Two of these hold the battery in the underside of a cleaning robot, one at each end, and a finger must open them; 400,000 a year. Lengths are from the pack's middle, heights from its ledge. The pack ends in a notch 22 mm wide and 2 mm deep that starts at 38 mm; the ledge in it ends at 43.5 mm, and the pack's plate at 53 mm. Beyond, the robot's face lies 2 mm under the ledge and has two slots, 6.1 to 8.7 mm either side of the centre line, from 46.5 to 56.7 mm; their outer walls end 11 mm under the ledge. Up to 53.7 mm the space between the slots is open too. Below them there is free room out to 10.8 mm and down to 14.2 mm under the ledge. Short of 46.5 mm this room is open to the top, so that the clip can be slid in from the empty bay. From 47.7 to 50.2 mm the slots' outer walls have notches to 9.3 mm. The clip may slide 6.5 mm outward. The pack weighs 0.25 kg; allow ten times that for knocks. Nothing may stand above the pack's face.

Each clip carries half the pack, about 12 N in a knock. Acetal slides well and springs back, so one moulding is both bolt and catch.

The plate is 2 mm thick, flush with the pack, and 21.4 mm wide. Shut, it reaches in to 38.15 mm and covers the ledge by over 5 mm. Slid 6.5 mm outward, it clears the ledge by 1.1 mm.

Two legs go down the slots and end in square hooks 11.1 mm below the plate's underside, so a pull can't cam them out. A heel under the outer end bears on the robot and stops the plate from tipping when the pack pulls at its inner edge.

A small tooth on each leg clicks into the wall's notch. To leave it, the leg, 1.5 mm thick, bends 0.45 mm over about 10 mm: a strain of 1.5 x 1.5 x 0.45 / 10² = 1%, which acetal takes again and again. An arrow, 0.3 mm deep, is sunk in the face. It points outward, the way the clip opens, with its tip at 50.15 mm and its tail at 40.65 mm. Pointing inward, the way the clip shuts, it would send the finger the wrong way.

The model, in FreeCAD:

```python
"""Battery clip. A latch that slides over the pack's rim. x along the pack, z = 0 under its plate."""

import FreeCAD as App
import Part
from FreeCAD import Vector

PACK_LONG = 106
FLANGE_T = 2
NOTCH_X = 38
NOTCH_W = 22
CLIP_X, CLIP_LEG, CLIP_HOOK, CLIP_TOOTH = (44.2, 50.2), (7.1, 8.6), -11, (48, 49.8)


def prism(points, direction):
    return Part.Face(Part.makePolygon(points + points[:1])).extrude(direction)


def slab(points, z0, z1):
    return prism([Vector(x, y, z0) for x, y in points], Vector(0, 0, z1 - z0))


(inner, outer), (a, b), tip, end, hook = CLIP_LEG, CLIP_TOOTH, NOTCH_X + 0.15, PACK_LONG / 2, CLIP_HOOK - 0.1
leg = [(inner - 0.15, 0.5), (inner + 0.1, hook - 2.4), (outer + 1.3, hook - 2.4), (outer + 1.4, hook), (outer, hook), (outer, 0.5)]
tooth = [(a, outer - 0.5), (b, outer - 0.5), (b, outer), (a + 0.5, outer + 0.55), (a, outer + 0.55)]
arrow = [(tip + 12, 0), (tip + 7, 4.5), (tip + 7, 1.6), (tip + 2.5, 1.6), (tip + 2.5, -1.6), (tip + 7, -1.6), (tip + 7, -4.5)]  # points outward, the way the clip opens

width = NOTCH_W - 0.6
clip = Part.makeBox(end - tip, width, FLANGE_T, Vector(tip, -width / 2, 0))
clip = clip.makeFillet(1.5, [e for e in clip.Edges if e.BoundBox.ZLength > FLANGE_T / 2])
clip = clip.cut(prism([Vector(tip, -NOTCH_W, 0), Vector(tip + 1.5, -NOTCH_W, 0), Vector(tip, -NOTCH_W, 0.6)], Vector(0, 2 * NOTCH_W, 0)))

# two legs hook squarely under the slots' outer walls, a tooth on each clicks in when it is shut, and a heel bears on the robot's face beside the slots
parts = []
for s in (1, -1):
    parts.append(prism([Vector(CLIP_X[0], s * y, z) for y, z in leg], Vector(CLIP_X[1] - CLIP_X[0], 0, 0)))
    parts.append(slab([(x, s * y) for x, y in tooth], hook, hook + 2))
parts.append(Part.makeBox(1.5, 19.8, FLANGE_T + 0.4, Vector(end - 1.6, -9.9, 0.1 - FLANGE_T)))
clip = clip.multiFuse(parts).removeSplitter()
clip = clip.cut(slab(arrow, FLANGE_T - 0.3, FLANGE_T + 1))

result = clip.removeSplitter()
Part.show(result)
```
